Along each side of a hinged, see-through hood, a strip must close the gap between the panes and the cabinet's side wall. Points are (forward, up) in mm from the cabinet's rear face at the floor.

- Roof pane: underside on a radius of 1,594 about (515, 278.5). It moves slightly, so don't touch it.
- Front pane: 6 mm acrylic, inner face at 1,024 forward. The strip is bonded to it.
- Side wall, in the strip's own plane: top edge on a radius of 1,546.5 about the same centre, front edge at 993.
- Five M3 posts on an aluminium frame: (431.5, 1,847.6), (726.1, 1,835.6), (1,007, 1,162), (1,007, 1,465), (1,007, 1,765).
- The fixed roof ends at 188 forward; the hood's lower edge is at 1,130 up.
- Width across the cabinet: 9 mm at most.
- 15 to 30 °C.
- 240 a year.

Bonded to an acrylic pane, the strip should grow as the pane does, so it is acrylic too. Laser cutting from 8 mm sheet gives the whole curved outline in one pass, and 8 mm makes a useful bonding edge. The laser leaves stress in that edge, which would craze under the cement, so the cut and drilled strip is annealed at 80 °C before it is bonded.

The shape follows the gap. Under the roof it is a band between radii of 1,549 and 1,593, which leaves 2.5 mm to the side wall and 1 mm to the roof pane. In front it turns down as a leg 28 mm wide, 3 mm clear of the wall and hard against the front pane. A 3 mm fillet eases the inner corner, where acrylic would crack first.

The aluminium frame grows less than the strip. Between the farthest posts, 895 mm apart, 15 K makes a difference of 895 x 47e-6 x 15 = 0.6 mm. The five holes are therefore 4.4 mm for M3 screws, drilled after cutting.

The gap to the roof pane has to take the same growth. The aluminium frame carries that pane, and the strip's crown is 710 mm above the lowest post; if the strip is held there, it rises 710 x 47e-6 x 15 = 0.5 mm against the pane. That would close a gap of 0.3 mm; of the 1 mm here, half is left.

The model, in CadQuery:

```python
"""Front strip."""

import math
import cadquery as cq

CLEAR = {2: 2.4, 3: 3.4, 4: 4.5, 5: 5.5, 6: 6.6}  # ISO 273 clearance holes


def grid(us, vs):
    return [(u, v) for u in us for v in vs]


DEPTH = 1030
HOOD_Z = 1130
ARCH, ARCH_R = (DEPTH / 2, 278.5), 1600  # centre (y, z) and radius of the roof's acrylic
PANE = 6
STRIP_RADII = (ARCH_R - PANE - 45, ARCH_R - PANE - 1)  # the strip under the roof's edge; warmth lifts it 0.5 toward the pane
STRIP_POST_R = ARCH_R - PANE - 22.65  # the frame's posts under the roof
STRIP_T = 8
STRIP_W = 28
STRIP_SCREWS = grid([PANE + 17], (1162, 1465, 1765))
HINGE_Y = 190
TOP_PANE_Y = (HINGE_Y + 2, DEPTH)


def slope(y):
    """Degrees from the crown to the place on the roof above y."""
    return math.degrees(math.asin((y - ARCH[0]) / ARCH_R))


def on_arch(degrees, radius):
    """A place (y, z) on the roof, at an angle from the crown to the front."""
    a = math.radians(degrees)
    return ARCH[0] + radius * math.sin(a), ARCH[1] + radius * math.cos(a)


def above(y, radius):
    """The place (y, z) straight above y on an arc about the roof's centre."""
    return y, ARCH[1] + math.sqrt(radius**2 - (y - ARCH[0]) ** 2)


PANE_PLAY = 1  # acrylic grows more than its frame, so its holes are wider
ARCH_STRIP_SCREWS = [on_arch(slope(y), STRIP_POST_R) for y in (430, 730)]
FRONT_STRIP_SCREWS = ARCH_STRIP_SCREWS + [(DEPTH - y, z) for y, z in STRIP_SCREWS]


def under_roof(t, ys, low, radii, leg_y):
    """A flat band that follows the roof between two radii, and runs down the front from leg_y on."""
    back, front = ys
    inner, outer = radii
    return (
        cq.Workplane("YZ")
        .moveTo(leg_y, low)
        .lineTo(front, low)
        .lineTo(*above(front, outer))
        .threePointArc(on_arch(0, outer), above(back, outer))
        .lineTo(*above(back, inner))
        .threePointArc(on_arch(0, inner), above(leg_y, inner))
        .close()
        .extrude(t)
    )


leg = DEPTH - PANE - STRIP_W
strip = under_roof(STRIP_T, (TOP_PANE_Y[0], DEPTH - PANE), HOOD_Z, STRIP_RADII, leg)
corner = (STRIP_T / 2, *above(leg, STRIP_RADII[0]))
strip = strip.edges("|X").edges(cq.selectors.NearestToPointSelector(corner)).fillet(3)
holes = (
    cq.Workplane("YZ")
    .pushPoints(FRONT_STRIP_SCREWS)
    .circle((CLEAR[3] + PANE_PLAY) / 2)
    .extrude(STRIP_T)
)

result = strip.cut(holes)
```
